- Lift carriage of a placement head: joins guide block, drive nut and turning spindle. 800 a year.
- Datum: centre of the guide block's top; x across, y up the travel, h outward. Block 20 × 40 mm, M3 threads at (±7.5, ±8), 3 deep.
- Spindle axis h 15: two bearings 14 × 4 mm, their flanges on outer faces at y −26 and +24.5. Between them sits an air joint of 20 mm diameter.
- Screw axis h 46: nut body 22 mm, its flange 28 × 24 mm against a face at y 18.5, M3 screws at (±11, ±9) from that axis.
- Two 7 mm springs pull up along x ±16.5, h 28, from M3 posts at y −23, h 24.
- Rubber stops are met at x −12 to −5, h −8 to −3, by faces at y −24 and +24.5.
- M2.5 screws hold three sheet parts: the air joint's stay at x −10, y −23, on a face at h 31; the hose bracket at x 15.5, y 21.5, on a face at h 61; the sensor flag at x −15, h 14.5 and 20, on the face at y 24.5.
- Peak thrust: 190 N on the screw axis.

Seen from the side, the carriage is a base with a plate at each end, the same across its width. So I extrude that profile in 6063-T6, saw 38 mm slices and mill the rest.

Each plate is at least 6 mm thick and holds one spindle bearing. The upper plate rises to carry the nut, whose 22.4 mm hole lets it find its place before the screws are tightened. The base is 4.5 mm thick, which leaves 0.5 mm under the air joint. Peak thrust bends it most when the drive stalls on the upper stop, 51.5 mm from the screw axis: 190 × 51.5 = 9,800 N mm, under 130 MPa even through the screw holes; the alloy yields near 170.

A 1 mm lip beside the block squares the carriage. Notches 10 mm wide in the upper plate pass the springs with 1.5 mm to spare. Two lugs hang past the block's ends, 0.5 mm clear, and meet the stops, so the block itself is never struck.

The part in CadQuery (millimetres):

```python
"""Slide bracket. The brief's datum lies at (0, 26, 16) here; z is its h + 16."""

import cadquery as cq
from math import radians, tan

WIDTH = 38
HALF = WIDTH / 2
SPINDLE_Z = 31
SCREW_Z = 62
PRESS = 0.01
LEAD_IN = 0.3
CLEAR_M3 = 3.4
CORE = {2.5: 2.05, 3: 2.5, 4: 3.3, 5: 4.2}
SHORT_TAP = (5, 6)
SEAT_Z = 6
BLOCK_W, BLOCK_L, BLOCK_Y, BLOCK_Z = 20, 40, 90, SEAT_Z + 10
BLOCK_HOLES = [(s * 7.5, t * 8) for s in (-1, 1) for t in (-1, 1)]
BLOCK_SPOT_D = 6.5
BLOCK_GRIP = 3.5
SLIDE_Y, SLIDE_L, PLATE_T, BASE_T = 64, 50.5, 6, 4.5
LOWER_Z, UPPER_Z, UPPER_R = 47, 77, 2
LEDGE_X, LEDGE_Z = 12.5, 40
NOTCH_W = 10
SKIN = 0.5  # machining stock on the extruded sections
NUT_SEAT_Z = 48
LIP_W, LIP_H = 3, 1
STAY_SCREW_X, SPARE_HOLE_X, HOSE_SCREW_X = -10, 5, 15.5
LUG_X, LUG_Z, LUG_INSET, LUG_GAP = (-12, -5), 8, 2, 0.5  # a lug hangs past each end of the guide block, and meets the stop
LUG_YS = [(LUG_INSET, BLOCK_Y - BLOCK_L / 2 - LUG_GAP - SLIDE_Y), (BLOCK_Y + BLOCK_L / 2 + LUG_GAP - SLIDE_Y, SLIDE_L)]
SPRING_X = 16.5
SPRING_Z = 44
SLIDE_TAPS = [(3, (-SPRING_X, PLATE_T / 2, LEDGE_Z)), (3, (SPRING_X, PLATE_T / 2, LEDGE_Z)), (3, (SPARE_HOLE_X, PLATE_T / 2, LOWER_Z)),
              (2.5, (STAY_SCREW_X, PLATE_T / 2, LOWER_Z)), (2.5, (HOSE_SCREW_X, SLIDE_L - PLATE_T / 2, UPPER_Z))]
NUT_D = 22
NUT_BORE = NUT_D + 0.4  # the nut finds its place over a stroke before its screws are tightened
NUT_HOLES = [(s * 11, t * 9) for s in (-1, 1) for t in (-1, 1)]
SPINDLE_BEARING = (8, 14, 4)  # MF148
SENSOR_X = -15
FLAG_HOLES = [(SENSOR_X, z) for z in (30.5, 36)]


def slope(angle):
    return tan(radians(angle))


def turned(profile):
    """A body of revolution about z through (diameter, z)."""
    return cq.Workplane("XZ").polyline([(d / 2, z) for d, z in profile]).close().revolve(360, (0, 0), (0, 1))


def tapped(d, thread, depth):
    """A blind tapped hole down from z = 0."""
    return turned([(0, 0), (d, 0), (d, -thread), (CORE[d], -thread), (CORE[d], -depth), (0, -depth - CORE[d] / 2 / slope(59))])


def bore(d, depth, lead=LEAD_IN):
    """A flat-bottomed seat down from z = 0, with its lead-in."""
    return turned([(0, 0), (d + 2 * lead, 0), (d, -lead), (d, -depth), (0, -depth)])


def slide_section():
    """The section, in y from the lower end and z from 16 below the guide block's top."""
    floor, seat = BLOCK_Z + BASE_T, SLIDE_L - PLATE_T
    return [(0, BLOCK_Z), (SLIDE_L, BLOCK_Z), (SLIDE_L, UPPER_Z), (seat, UPPER_Z), (seat, NUT_SEAT_Z), (seat - SKIN, NUT_SEAT_Z),
            (seat - SKIN, floor), (PLATE_T, floor), (PLATE_T, LOWER_Z), (0, LOWER_Z)]


floor = BLOCK_Z + BASE_T
slide = (
    cq.Workplane("YZ").polyline(slide_section()).close().extrude(HALF, both=True)
    .edges(cq.selectors.BoxSelector((-1, PLATE_T - 1, floor - 0.5), (1, SLIDE_L - PLATE_T + 0.5, floor + 0.5))).fillet(1.5)
    .edges("|Y and >Z and >X").fillet(UPPER_R)
    .edges("|Y and >Z and <X").fillet(2 * UPPER_R)
)

# lip beside the guide block, and the lugs
slide = slide.union(cq.Workplane("XY", origin=(BLOCK_W / 2, 0, BLOCK_Z - LIP_H)).box(LIP_W, SLIDE_L, LIP_H, centered=False))
for y0, y1 in LUG_YS:
    slide = slide.union(
        cq.Workplane("XY", origin=(LUG_X[0], y0, LUG_Z)).box(LUG_X[1] - LUG_X[0], y1 - y0, BLOCK_Z - LUG_Z, centered=False)
    )

# spring ledges and notches
for x in (-HALF, LEDGE_X):
    slide = slide.cut(
        cq.Workplane("XY", origin=(x, 0, LEDGE_Z)).box(HALF - LEDGE_X, PLATE_T, UPPER_Z - LEDGE_Z, centered=False)
    )
end = cq.Workplane("XZ", origin=(0, SLIDE_L, 0))
slide = (
    slide.copyWorkplane(end)
    .pushPoints([(-HALF, SPRING_Z), (HALF, SPRING_Z)])
    .slot2D(2 * (HALF - SPRING_X) + NOTCH_W, NOTCH_W)
    .cutBlind(PLATE_T + SKIN)
)

# spindle bearings and nut
for y, turn in ((0, 90), (SLIDE_L, -90)):
    seat = bore(SPINDLE_BEARING[1] - PRESS, PLATE_T + SKIN)
    slide = slide.cut(seat.rotate((0, 0, 0), (1, 0, 0), turn).translate((0, y, SPINDLE_Z)))
slide = slide.cut(bore(NUT_BORE, PLATE_T).rotate((0, 0, 0), (1, 0, 0), 90).translate((0, SLIDE_L - PLATE_T, SCREW_Z)))
slide = (
    slide.copyWorkplane(end)
    .pushPoints([(x, SCREW_Z + z) for x, z in NUT_HOLES])
    .circle(1.5)
    .cutBlind(PLATE_T)
)

# guide block screws
slide = (
    slide.copyWorkplane(cq.Workplane("XY", origin=(0, BLOCK_Y - SLIDE_Y, floor)))
    .pushPoints(BLOCK_HOLES)
    .cboreHole(CLEAR_M3, BLOCK_SPOT_D, BASE_T - BLOCK_GRIP, BASE_T)
)

# sensor flag and tapped holes
slide = slide.copyWorkplane(end).pushPoints(FLAG_HOLES).circle(1.25).cutBlind(PLATE_T + SKIN)
for d, spot in SLIDE_TAPS:
    slide = slide.cut(tapped(d, *SHORT_TAP).translate(spot))

result = slide
```
